An insulated equipment building has a double door in each end wall, and this upright frames one side of the opening; the works needs 160 a year. It stands between the floor and a steel roof beam 2,784.8 mm above it, in line with wall panels 100 mm thick that are bonded to its far side, and a cross-member 140 mm high joins it with its underside 2,354.8 mm above the floor. The floor's top is aluminium sheet, so the foot is welded to a steel plinth instead, 2 mm thick, which rises 9.8 mm above the floor against the upright's outer face. The heavier leaf, 50 kg and 947 mm wide, hangs on two weld-on hinges at 395 and 1,900 mm above the floor, and a 20 mm rubber seal is glued to the side that faces the opening; up to 200 mm of wall width is free for the upright.

The leaf pulls on its hinges with 500 x 475/1,505 = 158 N, which hardly bends any tube of this depth. The faces the neighbours need decide the section instead.

I take rectangular steel tube, 120 x 100 x 3 mm. The 100 mm side equals the wall's thickness, so panels and upright are flush on both faces. The 120 mm side gives the hinge plates a flat to be welded to. A 3 mm wall takes those welds, and the stress from the hinge load stays under 5 MPa.

The piece is sawn square at both ends to 2,782 mm, with no holes, since everything is welded or glued on. One length therefore serves the left and right of both doors. The floor and the roof beam are both fixed before it goes in, so a tube of the full 2,784.8 mm would have no play, and one sawn 1 mm longer wouldn't enter. Held up against the beam for welding, the tube clears the floor by 2.8 mm, and the plinth, which ends 9.8 mm above the floor, still laps its foot by 7 mm. It is painted after welding.

CAD program (CadQuery, mm):

```python
"""Door jamb."""

import cadquery as cq

LIGHT_WALL = 3
GRID_TOP = 1200
CHANNEL_H = 160
DECK_T = 4
TREAD_T = 1.2
BASE_TOP = GRID_TOP + CHANNEL_H
DECK_TOP = BASE_TOP + DECK_T
FLOOR = DECK_TOP + TREAD_T
CEILING = 4150
WALL = 100
JAMB_W = 120
FOOT_GAP = 2.8  # play for sawing and for the frame


def pad(w, h, r):
    """A rectangle about its middle."""
    return cq.Sketch().rect(w, h).vertices().fillet(r).reset()


def hollow(w, h, wall, length):
    """Cold-formed rectangular tube."""
    outer = cq.Workplane("XY").placeSketch(pad(w, h, 2 * wall)).extrude(length)
    bore = cq.Workplane("XY").placeSketch(pad(w - 2 * wall, h - 2 * wall, wall)).extrude(length)
    return outer.cut(bore)


w = JAMB_W
d = WALL
wall = LIGHT_WALL
length = CEILING - FLOOR - FOOT_GAP

# the floor is at z = 0; the tube is held up against the roof beam
result = hollow(w, d, wall, length).translate((0, 0, FOOT_GAP))
```
